The sample holder of our magnetic steering rig needs a support that reaches in from behind. The datum is the working centre, with y to the back. Two 20 mm posts stand at x = ±83, y = 203, each with an M6 thread in its top; we'll cut them to suit your thickness. The holder is up to 6 thick and rests on a face 4 below the centre. It takes three M4 screws at x = -10, 0 and 10, y = 77, and an M5 thumb screw at (0, 100). Two level magnets leave a gap 75 wide at y = 114, their seats on the hub one of 51 at y = 66, and the hub's rim is 26 below the centre. Holder and sample weigh 2 kg, but a hand may press 200 N at the M4 screws. Nothing magnetic, please. Ten a year.

A flat T suits the gap: a 196 x 40 bar across the posts, and a 32 wide stem running in to y = 60. It passes the magnets with over 20 either side, and their seats on the hub with 9. Laser-cut 6061 is non-magnetic and strong enough to tap directly, so the holder needs no loose nuts.

The hand load sets the thickness. At the stem's root, just before its 6 mm corner radius, the moment is 200 x 100 = 20 N m. In a 32 x 6 section that is 104 MPa. At 4 mm it would be about 234 MPa, close to yield. With 6 mm the underside is still 16 above the hub's rim. M4 x 12 screws then fill the whole thread through the thickest holder.

CAD program (CadQuery, mm):

```python
"""Stage. A T whose stem reaches in between two magnets' seats on the hub. x and y count from the working centre; z = 0 is the underside, 10 below it."""

import cadquery as cq

BAR_W = 196
POST_X = 83
POST_Y = 203
STAGE_T = 6
STAGE_BAR_DEPTH = 40
STEM_W = 32
STEM_END = 60
HOLDER_SCREWS, THUMB_SCREW_AT = [(x, 77) for x in (-10, 0, 10)], (0, 100)  # fix a specimen holder
STAGE_HOLE_D, STAGE_HOLE_AT = 3, (0, 210)
CLEARANCE = {3: 3.4, 4: 4.5, 5: 5.5, 6: 6.6, 8: 9, 10: 11}


def row(count, pitch):
    """Offsets evenly spaced about zero."""
    return [(k - (count - 1) / 2) * pitch for k in range(count)]


stem = (
    cq.Workplane("XY")
    .center(0, (POST_Y + STEM_END) / 2)
    .rect(STEM_W, POST_Y - STEM_END)
    .extrude(STAGE_T)
)

stage = (
    cq.Workplane("XY")
    .center(0, POST_Y)
    .rect(BAR_W, STAGE_BAR_DEPTH)
    .extrude(STAGE_T)
    .union(stem)
    .edges("|Z")
    .fillet(STAGE_T)
    .faces(">Z")
    .workplane(origin=(0, 0, 0))
    .pushPoints([(x, POST_Y) for x in row(2, 2 * POST_X)])
    .hole(CLEARANCE[6])
    .pushPoints(HOLDER_SCREWS)
    .hole(4)
    .pushPoints([THUMB_SCREW_AT])
    .hole(5)
    .pushPoints([STAGE_HOLE_AT])
    .hole(STAGE_HOLE_D)
)

result = stage
```
